Wanted: the removable half of the clamp that holds a welding torch on a robot's wrist. The torch is changed in minutes, so this half comes off with one key.

- Datum: the torch's axis. Its round barrel is 40 mm across.
- The fixed saddle holds the lower half of the barrel. Its flat faces lie level with the axis; it is 68 mm wide and 30 mm long along the barrel.
- The saddle has an M5 thread, 12 mm deep, on each side, 27 mm from the axis and at the middle of the length.
- A pin in the saddle already fixes the torch's angle and place. The cap must press the barrel firmly down on it.
- The torch weighs 1.3 kg, and a snagged hose may pull with 50 N.
- Every gram counts at the wrist. Heat and spatter are close.
- 60 a year.

Pressure on the barrel is the cap's only task, so its faces must never meet the saddle. They stop 1 mm short of it, and the whole pull of the screws goes into the barrel.

The cap is milled from 6061 aluminium, which stands the heat and weighs about 90 g, a third of the same piece in steel. It matches the saddle at 68 × 30 mm and is 25 mm high. The 40 mm bore leaves 6 mm of metal over the barrel's crown.

Two 5.5 mm holes at ±27 mm run through the full height. They keep a little over 4 mm of wall on each side, toward the bore and toward the outside. With the heads on top, M5 × 35 screws reach 9 mm into the saddle's threads. The outline is one plain profile, cut in a single setting, and the holes are drilled in a jig.

CAD program (FreeCAD, mm):

```python
"""Torch clamp cap."""

import FreeCAD as App
import Part
from FreeCAD import Vector

CLEAR = {3: 3.4, 4: 4.5, 5: 5.5, 6: 6.6, 8: 9, 10: 11, 12: 13.5, 16: 17.5}
TORCH_BARREL = 40
CLAMP_T = 30

CAP_GAP, CAP_EAR = 1, 26
CAP_BOLTS = [Vector(x, CAP_EAR, CLAMP_T / 2) for x in (-27, 27)]


def bore(places, d, depth):
    return [Part.makeCylinder(d / 2, depth, place, Vector(0, -1, 0)) for place in places]


cap = Part.makeBox(68, CAP_EAR - CAP_GAP, CLAMP_T, Vector(-34, CAP_GAP, 0))
barrel = Part.makeCylinder(TORCH_BARREL / 2, CLAMP_T)

part = cap.cut([barrel] + bore(CAP_BOLTS, CLEAR[5], CAP_EAR))

result = part.removeSplitter()
Part.show(result)
```
